A gripper's flexible finger needs a replaceable gripping surface. The datum is the centre of the finger's tip, with distances measured along its gripping wall.

- The finger is a wedge of 18.5° with a tip radius of 1.5 mm. It is 14 mm deep at the tip and 18 mm at 77 mm.
- Its gripping wall is 2 mm thick. Behind it are open cells, divided by ribs at 21.8 mm and then every 11.45 mm, five in all. The first 11 mm are solid.
- The holder's plates start at 79 mm.
- When closed, the two fingers' tip centres are 11.1 mm apart, and the gripping surfaces should just meet.
- Friction on dry glass and film should reach 0.8. At 6 bar, each surface presses with 13 N or more and carries 5 N along the finger.
- It must bend with the finger, stay on in use, and come off by hand without tools.
- The mould may have one moving core. 2,000 a year.

Grip, softness and stretch all point to silicone, compression moulded round one core in the finger's shape.

The gap sets the pad. Half of 11.1 mm less the 1.5 mm tip radius leaves 4.05 mm, so the pad is 4 mm thick and the tips meet with 0.1 mm between them. It ends at 76.5 mm, clear of the holder. Nine chevron grooves, 1.1 mm deep, notch its surface, the last one cut short by the pad's end.

A cap closes over the tip. Behind it, two lips 1.6 mm thick wrap the wall's edges and reach 1.4 mm behind it. Each lip has six barbs, 0.8 mm deep. A ramp on the root end lets each barb ride over the ribs as the sleeve goes on, and its square end then catches behind a rib or the solid tip. The lips stretch, so a firm pull frees them.

The core draws out toward the root, and the silicone gives enough for the barbs to leave it.

The part in CadQuery (millimetres):

```python
"""Sleeve. Notched pad with a cap for the tip, and two lips whose barbs clip behind the gripping wall between the ribs."""

import math
import cadquery as cq

CHEEK_FRONT = 28
FINGER_DEEP = 18
FINGER_TAPER, TAPER_FROM = 1.5, 77  # each side falls toward the tip
FINGER_REACH = 83.5  # from the mounting holes in the finger's root to the tip's centre
WEDGE = 18.5
TIP_R = 1.5
WALL = 2
RIBS, RIB_FIRST, RIB_PITCH = 5, 21.6, 11.3
SOLID_TIP = 11
ROOT_BAR = 8.4
PAD, PAD_LENGTH, SLEEVE_ROUND = 4, 76.5, 1
LIP, LIP_REACH = 1.6, 3.4
HOOK, HOOK_RAMP, HOOK_GAP = 0.8, 2.4, 2.6  # a barb under each lip in every cell: it rides over the ribs on its ramp and catches behind one
CAP_MOUTH = 10.5
TREADS, TREAD_FIRST, TREAD_PITCH = 9, 15, 8.4  # grooves that notch the pad's edges; their 45 degree chevron across the pad
TREAD_WIDE, TREAD_DEEP, TREAD_DRAFT = 2.8, 1.1, 20
SPINE = cq.Location((0, 0, 0), (0, 0, 1), -WEDGE / 2)  # the finger's middle line
BACK = cq.Location((0, 0, 0), (0, 0, 1), -WEDGE)  # its outer wall
RIBS_AT = [RIB_FIRST + k * RIB_PITCH for k in range(RIBS)]


def place(line, x, y):
    """The x and y of a point given along one of the finger's lines."""
    return (line * cq.Location((x, y, 0))).toTuple()[0][:2]


def half_wide(at, grown=0):
    """Half the finger's width at a place on its middle line, with its faces moved out by grown."""
    half = math.radians(WEDGE / 2)
    return (TIP_R + grown) / math.cos(half) + at * math.tan(half)


def half_deep(y):
    return FINGER_DEEP / 2 - (TAPER_FROM - y) * math.tan(math.radians(FINGER_TAPER))


def wedge_outline(grown=0):
    """The finger's wedge with its round tip, running on past the root."""
    r, far = TIP_R + grown, FINGER_REACH + 2 * ROOT_BAR
    outer = [place(BACK, r, y) for y in (0, far)]
    return (
        cq.Workplane("XY")
        .moveTo(*outer[0])
        .lineTo(*outer[1])
        .lineTo(-r, far + ROOT_BAR)
        .lineTo(-r, 0)
        .threePointArc((0, -r), outer[0])
        .close()
    )


def side_view(grown=0):
    """All that lies between the finger's two sides, moved out by grown."""
    near, far = -2 * PAD, FINGER_REACH + 4 * ROOT_BAR
    edge = [(near, half_deep(near) + grown), (TAPER_FROM, half_deep(TAPER_FROM) + grown), (far, half_deep(TAPER_FROM) + grown)]
    return (
        cq.Workplane("YZ")
        .polyline([(y, -z) for y, z in edge] + edge[::-1])
        .close()
        .extrude(2 * CHEEK_FRONT, both=True)
    )


def sleeve_room():
    """What the finger takes up inside the sleeve: its wedge, less the two rails behind the wall from which the barbs are cut."""
    ends = (SOLID_TIP + HOOK_GAP / 2, PAD_LENGTH)
    rails = (
        cq.Workplane("YZ", origin=(WALL - TIP_R, 0, 0))
        .polyline([(y, half_deep(y) - HOOK) for y in ends] + [(y, FINGER_DEEP) for y in ends[::-1]])
        .close()
        .extrude(LIP_REACH - WALL)
        .mirror("XY", union=True)
    )
    return wedge_outline().extrude(FINGER_DEEP, both=True).intersect(side_view()).cut(rails)


def chevron(inset=0):
    """A tread's corners, with its sides moved in by inset."""
    leg = FINGER_DEEP / 2 + 2 * LIP - inset
    half = TREAD_WIDE / 2 - inset * math.sqrt(2)
    return [(half, 0), (half - leg, leg), (-half - leg, leg), (-half, 0), (-half - leg, -leg), (half - leg, -leg)]


sleeve = (
    wedge_outline(PAD)
    .extrude(FINGER_DEEP, both=True)
    .cut(
        cq.Workplane("XY", origin=(0, PAD_LENGTH, 0))
        .box(4 * CHEEK_FRONT, 2 * CHEEK_FRONT, 4 * FINGER_DEEP, centered=(True, False, True))
    )
    .intersect(side_view(LIP))
    .edges()
    .filter(lambda e: abs(e.Center().z) > FINGER_DEEP / 4 and e.Center().y < PAD_LENGTH - 1)
    .fillet(SLEEVE_ROUND)
)

# open the back above the cap, down to the lips
behind = (
    cq.Workplane("XY")
    .transformed(rotate=(0, 0, -WEDGE))
    .center(0, CAP_MOUTH + PAD_LENGTH)
    .rect(4 * CHEEK_FRONT, 2 * PAD_LENGTH)
    .extrude(FINGER_DEEP, both=True)
)
lips = (
    cq.Workplane("XY")
    .center(LIP_REACH - TIP_R - 2 * CHEEK_FRONT, 0)
    .rect(4 * CHEEK_FRONT, 4 * PAD_LENGTH)
    .extrude(2 * FINGER_DEEP, both=True)
)
sleeve = sleeve.cut(behind.cut(lips))

tread = (
    cq.Workplane("YZ", origin=(-TIP_R - PAD, 0, 0))
    .polyline(chevron())
    .close()
    .workplane(offset=TREAD_DEEP)
    .polyline(chevron(TREAD_DEEP * math.tan(math.radians(TREAD_DRAFT))))
    .close()
    .loft(ruled=True)
)
for k in range(TREADS):
    sleeve = sleeve.cut(tread.translate((0, TREAD_FIRST + k * TREAD_PITCH, 0)))

sleeve = sleeve.cut(sleeve_room())

ribs = [place(SPINE, -half_wide(at, -WALL), at)[1] for at in RIBS_AT]
for start in [y - HOOK_GAP / 2 for y in ribs] + [PAD_LENGTH]:
    ramp, end = start - HOOK_RAMP, start + HOOK_GAP
    edge = [(ramp, half_deep(ramp) - HOOK), (start, half_deep(start)), (end, half_deep(end))]
    sleeve = sleeve.cut(
        cq.Workplane("YZ", origin=(WALL - TIP_R, 0, 0))
        .polyline([(y, -z) for y, z in edge] + edge[::-1])
        .close()
        .extrude(LIP_REACH - WALL)
    )

result = sleeve
```
